Design the shaft for the fourth axis of a clockwork train, which turns at up to about 480 rpm and carries only 1.1 N mm. It runs between two brass plates 1.2 mm thick. Taking the near plate's inner face as zero, the far plate's inner face is at 25 mm; the pivot holes are 1.5 mm in the near plate and 1.2 mm in the far one. A pinion and its wheel come as one unit with a 2 mm bore. It is pushed on from the far end, must sit from 15.0 to 22.2 mm and may not slip. The shaft needs a little end play, indoors and with hardly any oil, and 500 are made a year.

With 1.1 N mm to carry, strength decides nothing here; low friction and the place of the pinion do. I turn the shaft from free-cutting steel, working from both ends.

The pivots are 1.45 and 1.15 mm, each 0.05 mm under its hole. Their shoulders stand 24.8 mm apart, which leaves 0.2 mm of end play between the plates. The near pivot passes its plate by 0.3 mm, so that its chamfer lies outside the bearing.

The body is 3 mm across and ends at 15.0 mm, where its 0.5 mm step stops the pinion. The seat beyond it is knurled to 2.02 mm for the press fit. From 22.2 mm on, the shaft drops to 1.9 mm, so the pinion slides freely until it reaches the knurl.

The part in CadQuery (millimetres):

```python
"""Fourth arbor, along z toward the far plate; the near plate's inner face is at z = 8.4."""

import cadquery as cq

RUN, PRESS, SLIP = 0.05, 0.02, 0.1  # running play, interference, and room for the pinion to slide up to its seat
LEAD_IN = 0.3  # on the ends of shafts and at the mouths of bores
RIM_H = 0.4
PLATE_T = 1.2
PLATE_GAP = 25
NEAR_OUT = 7.2  # the cams and the fly are outside the near plate, the winding square outside the far one
NEAR_IN = NEAR_OUT + PLATE_T
FAR_IN = NEAR_IN + PLATE_GAP
FAR_OUT = FAR_IN + PLATE_T
END_PLAY = 0.2
GREAT_MESH = (0.7, 60, 10, 0.8, 1.1, 0.9)  # module, the wheel's teeth, the lantern's wires, their diameter, a tooth's thickness and its addendum
TRAIN_MESH = (0.6, 48, 8, 0.7, 0.82, 0.8)
WAYS = {"cam": 35, "crank": -35, "fourth": 8, "fly": -52}  # from the wheel that drives each arbor to its lantern
MESHES = {name: GREAT_MESH if name == "cam" else TRAIN_MESH for name in WAYS}
GREAT_X = 19
WHEEL_T = 0.8
SHROUD_T = 1.2
LANTERN_GAP = {name: 4.8 if name == "cam" else 3.6 for name in MESHES}  # wide enough to lift a pivot out of the far plate while in mesh
WHEEL_STEP = {name: gap / 2 + SHROUD_T + WHEEL_T / 2 for name, gap in LANTERN_GAP.items()}
LANTERN_X = {name: GREAT_X + sum(list(WHEEL_STEP.values())[:k]) for k, name in enumerate(MESHES)}
SEAT_SIDE = {name: -1 if name == "fly" else 1 for name in MESHES}  # the side of each lantern on which its wheel, or the fly's disc, is staked
DRUM_TO = NEAR_OUT - 0.5
ARBOR_SIZES = {  # body, the lantern's bore, the holes in the near and the far plate, and where the near pivot ends
    "cam": (4, 2.5, 2.5, 1.5, -1.9), "crank": (4, 2, 2.5, 1.2, -4.2), "fourth": (3, 2, 1.5, 1.2, NEAR_OUT - LEAD_IN), "fly": (3.5, 2, 2, 1.2, DRUM_TO)}


def lantern_seat(name):
    """Where the knurl begins and ends on which the lantern, with its wheel, is pressed."""
    return [LANTERN_X[name] + side * (LANTERN_GAP[name] / 2 + SHROUD_T + (WHEEL_T + RIM_H) * (SEAT_SIDE[name] == side)) for side in (-1, 1)]


name = "fourth"

body, bore, near_hole, far_hole, end = ARBOR_SIZES[name]
shoulder, past = lantern_seat(name)
near_r, far_r = (near_hole - RUN) / 2, (far_hole - RUN) / 2
near_shoulder, far_shoulder = NEAR_IN + END_PLAY / 2, FAR_IN - END_PLAY / 2

arbor = (
    cq.Workplane("XZ")
    .polyline([
        (0, end),
        (near_r - LEAD_IN, end),
        (near_r, end + LEAD_IN),
        (near_r, near_shoulder),
        (body / 2, near_shoulder),
        (body / 2, shoulder),
        ((bore + PRESS) / 2, shoulder),
        ((bore + PRESS) / 2, past),
        ((bore - SLIP) / 2, past + LEAD_IN),
        ((bore - SLIP) / 2, far_shoulder),
        (far_r, far_shoulder),
        (far_r, FAR_OUT - LEAD_IN),
        (far_r - LEAD_IN, FAR_OUT),
        (0, FAR_OUT),
    ])
    .close()
    .revolve(360, (0, 0), (0, 1))
)

result = arbor
```
